The rear of the robot needs a silver trim that wraps the upper edge of a navy panel and frames the controls. Heights are from the floor, x from the middle.

- The panel behind is 685.4 mm wide outside, with vertical corners of 50.7 mm radius. It has holes for M4 studs at x = -250, -90, 33 and 209, height 507.
- The deck's skirt ends at 527; the trim starts there.
- A docking sensor looks out through the panel's slot, 140 x 16 mm, centred at x = 121, height 507.
- Keep clear: a charging cap, 110 mm circle at x = -185, height 416; a contact plate 146 mm wide, up to 480; a stop button of 36 mm at x = 203, height 440, with room for fingers.

It carries its own weight, a knock and, by the lugs under the nuts of the studs at x = 33 and 209, the docking sensor of 120 g. Sun, rain, washing down. 60 a year.

The docking sensor's weight, 1.2 N on two M4 studs, is a trifle. Looks and weather decide, so it is a strip of 2.28 mm 5052: light, easily rolled and paintable. Both corners are rolled to an inside radius of 50.7 mm, so that the strip lies on the panel all the way round, and its legs end 71 mm ahead of its rear face.

In the middle it is 46 mm high, from 527 down to 481, which just clears the contact plate. Beyond x = 214 the edge slopes down to 385, passing the stop button with about 14 mm to spare and the cap's circle with 5. Round the corners the lower edge climbs again.

The slot repeats the panel's 140 x 16 opening, with 3 mm corners. There are no other holes: studs on the back do the fixing, so no screw heads show. The outline is laser-cut in the flat, and the outline's edges are broken 0.3 mm so that paint holds and hands are safe.

The model, in CadQuery:

```python
"""Band."""

import math

import cadquery as cq

COVER = 2.28
EDGE_BREAK = 0.3
DECK_W = 684
DECK_R = 50
SKIRT_Z = 527
BAND_PROUD, BAND_MID, BAND_LOW, BAND_OPEN, BAND_FOOT, BAND_LEG = 3, 481, 385, 214, 278, 71
BAND_CLIMB = (378, 382, 388, 396, 406, 418, 432)
DOCK_WINDOW_AT = (121, 507)
DOCK_SLOT = (140, 16)


def mirrored(points):
    """The points, then their images across the middle."""
    return [*points, *[(-u, *rest) for u, *rest in points[::-1]]]


def rounded_block(half, radius, front):
    """A block as high as the band, with its two front corners rolled."""
    return (
        cq.Workplane("XY", origin=(0, front, BAND_LOW))
        .box(2 * half, BAND_LEG, SKIRT_Z - BAND_LOW, centered=(True, False, False))
        .edges("|Z and <Y")
        .fillet(radius)
    )


def rising_corners(half, radius, heights):
    """What is cut from under both rolled corners of a cover: its edge climbs through these heights, square to the sheet. It is brushed like the rest, and drawn without the break"""
    climb = []
    for k, top in enumerate(heights):
        angle = math.radians(90 * k / (len(heights) - 1))
        section = [(radius - 6, 280), (radius + 4, 280), (radius + 4, top), (radius - 6, top)]
        climb.append(
            cq.Wire.makePolygon(
                [
                    cq.Vector(half - radius + u * math.sin(angle), radius - u * math.cos(angle), z)
                    for u, z in section
                ],
                close=True,
            )
        )
    leg = cq.Workplane("XY", origin=(half, radius, 280)).box(
        10, 90 - radius, heights[-1] - 280, centered=(True, False, False)
    )
    corner = cq.Workplane(obj=cq.Solid.makeLoft(climb)).union(leg)
    return corner.union(corner.mirror("YZ"))


def make_front_band():
    half, radius = DECK_W / 2 + BAND_PROUD, DECK_R + BAND_PROUD
    opening = (
        cq.Workplane("XZ", origin=(0, 5, 0))
        .polyline(mirrored([(BAND_OPEN, BAND_MID), (BAND_FOOT, BAND_LOW), (half, BAND_LOW), (half, BAND_LOW - 5)]))
        .close()
        .extrude(10)
        .edges("|Y and >Z")
        .fillet(25)
        .edges("|Y")
        .filter(lambda e: abs(abs(e.Center().x) - BAND_FOOT) < 0.1)
        .fillet(22)
    )
    return (
        rounded_block(half, radius, 0)
        .cut(rounded_block(half - COVER, radius - COVER, COVER))
        .cut(opening)
        # The rims of the sheet's outline and opening, on both its faces
        .edges("(not |Z) or >Y")
        .filter(lambda e: e.Length() > 1.2 * COVER)
        .chamfer(EDGE_BREAK)
        .cut(rising_corners(half, radius, BAND_CLIMB))
    )


def dock_slot():
    """The docking sensor looks through it."""
    return cq.Workplane("XZ").center(*DOCK_WINDOW_AT).box(*DOCK_SLOT, 10).edges("|Y").fillet(3)


result = make_front_band().cut(dock_slot())
```
